Please design the closing ball for our DN50 valve, 3,000 a year. It turns 90 degrees about a vertical stem and carries water or mild chemicals at 16 bar and up to 80 °C.

Take the ball's centre as datum. The pipe bore is 50 mm. Two PTFE seats, one each side along the pipe, have spherical faces for an 80 mm ball and touch it between radii of 26 and 30 mm from the pipe's axis. The body's cavity is 84 mm across. From above comes the stem's tongue, 12.8 mm thick and 29.4 mm wide, with its end 30.5 mm above centre. When the valve is shut the tongue's width lies along the pipe. In that position the ball must be free to move along the pipe against the downstream seat, which then carries 4.5 kN. If the ball sticks, the stem can put 191 Nm into it. No liquid may stay trapped round the open ball.

The liquid calls for 316 stainless. I have the ball investment cast with its bore, which saves metal and gives the lathe something to hold. Then it is turned, ground and polished, since its skin is the sealing face.

The 50 mm bore matches the pipe. The ends are faced 30.5 mm from centre, which leaves a narrow flat round each port. Left sharp, the flat's outer edge could scrape the seats as it passes, so it has a polished radius of 1 mm, which still leaves about 0.5 mm of the flat. The radius runs out into the sphere 26.2 mm from the bore's axis, so the open ball gives up only 0.2 mm of its 4 mm wide contact with each seat.

The slot is milled 13 mm wide, 0.2 mm more than the tongue, and runs right across the ball along the pipe's direction when shut. So the tongue turns the ball but doesn't stop it moving onto the seat. The slot's floor lies 30 mm above centre, which clears the tongue by 0.5 mm and keeps 5 mm of metal over the bore.

A 4 mm hole from the slot's floor into the bore joins the cavity to the stream when the valve is open.

The part in CadQuery (millimetres):

```python
"""Ball."""

from math import sqrt
import cadquery as cq

BORE = 50
BALL_R = 40
BALL_FACE = 30.5
EDGE_R = 1  # polished, since this edge sweeps across the seats
SLOT_W = 13
SLOT_FLOOR = 30
BALL_VENT = 4

# where the rounded edge meets the flat, and where it meets the sphere
flat_r = sqrt((BALL_R - EDGE_R)**2 - (BALL_FACE - EDGE_R)**2)
sphere_r = flat_r * BALL_R / (BALL_R - EDGE_R)
sphere_y = (BALL_FACE - EDGE_R) * BALL_R / (BALL_R - EDGE_R)

ball = (
    cq.Workplane("XY")
    .moveTo(BORE / 2, -BALL_FACE)
    .lineTo(flat_r, -BALL_FACE)
    .tangentArcPoint((sphere_r, -sphere_y), relative=False)
    .threePointArc((BALL_R, 0), (sphere_r, sphere_y))
    .tangentArcPoint((flat_r, BALL_FACE), relative=False)
    .lineTo(BORE / 2, BALL_FACE)
    .close()
    .revolve(360, (0, 0, 0), (0, 1, 0))
)

# lets the shut ball float onto the downstream seat
slot = cq.Workplane("XY", origin=(0, 0, SLOT_FLOOR)).box(
    2 * BALL_R, SLOT_W, BALL_R, centered=(True, True, False)
)
ball = ball.cut(slot)

# relieves the cavity round the open ball
vent = cq.Workplane("XY").circle(BALL_VENT / 2).extrude(SLOT_FLOOR)
ball = ball.cut(vent)

result = ball
```
